- Links an eccentric to a pump diaphragm; three per pump, 6,000 a year.
- Heights are from the bearing's centre.
- Steel ball bearing 25 × 47 × 12 mm, to be held firmly also when warm.
- At the top, a plastic head with an 11 mm hub rests at height 44. An M6 stud pulls it down, its tip reaching height 34.5.
- On one of the three rods a 2 mm rubber diaphragm is clamped under that head. It lies at height 45.5, and its inner bead, 14.8 mm across, fits round the hub.
- Motion: 2.5 mm eccentric at 2,700 rpm; the top is guided only by its diaphragm.
- Vacuum pulls the top up with 171 N.
- The finished rod enters the pump bearing-first through a round 60 mm opening.
- Shims above the head correct small errors in length.

At 6,000 a year a small die pays, so I cast the rod in A380 and machine only the bearing seat and the top.

The big end is 56 mm across and 15 mm wide, and its corners pass the 60 mm opening with 1.3 mm to spare. That leaves a wall of at least 4.2 mm outside the bearing. The seat is 46.975 mm, an interference of 0.025 mm. Aluminium outgrows steel by about 0.0005 mm per degree at this size, so the grip would fade after some 50 degrees of warming. Retaining compound backs it up. A 1.5 mm lip on one side stops the bearing.

Round the M6 hole, the 13 mm neck carries 171 / 104 = 1.6 MPa.

The top has a cup 16 mm wide and 1.5 mm deep. The plastic hub lands on its floor inside the rubber bead, and so limits the bead's squeeze. The 22 mm flange supports the diaphragm round the cup.

CAD program (CadQuery, mm):

```python
"""Connecting rod."""

import math
import cadquery as cq

pitches = {3: 0.5, 4: 0.7, 5: 0.8, 6: 1}
rod_top = 45.5
rod_w = 15
big_end_d = 56
rod_bearing = (25, 32, 47, 12)
rod_cup_d = 16
rod_cup_h = 1.5


def tan(degrees):
    return math.tan(math.radians(degrees))


def turned(profile):
    """Revolves points (radius, height)."""
    return cq.Workplane("XZ").polyline(profile).close().revolve(360, (0, 0), (0, 1))


def tapped(d, depth):
    """A blind thread, drilled three pitches deeper."""
    core, end = (d - pitches[d]) / 2, -depth - 3 * pitches[d]
    return turned([(0, 0), (d / 2, 0), (d / 2, -depth), (core, -depth), (core, end), (0, end - core / tan(70))])


seat_l = rod_bearing[3] / 2
rod_seat_d, rod_lip_d, rod_flange_d, rod_thread = rod_bearing[2] - 0.025, 43, 22, 13  # N7, with retaining compound for when the rod is warm


def rod_form(stock=0):
    """The rod's outside, drafted both ways from its middle plane."""
    big_end = (
        cq.Workplane("XY")
        .polyline([
            (0, -rod_w / 2),
            (big_end_d / 2 - 0.3, -rod_w / 2),
            (big_end_d / 2, 0),
            (big_end_d / 2 - 0.3, rod_w / 2),
            (0, rod_w / 2),
        ])
        .close()
        .revolve(360, (0, 0), (0, 1))
    )
    neck = turned([(0, 25), (6.5, 25), (6.5, rod_top - 5), (rod_flange_d / 2, rod_top - 2), (rod_flange_d / 2, rod_top + stock), (0, rod_top + stock)])
    web = (
        cq.Workplane("XZ")
        .polyline([(-16, 21), (16, 21), (9, rod_top - 1), (-9, rod_top - 1)])
        .close()
        .extrude(2, both=True, taper=3)
    )
    return (
        big_end.union(neck)
        .union(web)
        .faces("|Y")
        .filter(lambda face: abs(face.Center().y) < 3)
        .edges()
        .filter(lambda e: e.geomType() != "LINE" or abs(e.Center().x) < 7)
        .fillet(0.8)
    )


seat = cq.Workplane("XZ", origin=(0, -seat_l, 0)).circle(rod_seat_d / 2).extrude(-rod_w)
lip = cq.Workplane("XZ", origin=(0, -seat_l, 0)).circle(rod_lip_d / 2).extrude(rod_w / 2, both=True)
cup = cq.Workplane("XY", origin=(0, 0, rod_top)).circle(rod_cup_d / 2).extrude(-rod_cup_h)

rod = (
    rod_form()
    .cut(seat)
    .cut(lip)
    .cut(tapped(6, rod_thread).translate((0, 0, rod_top)))
    .cut(cup)
)

result = rod
```
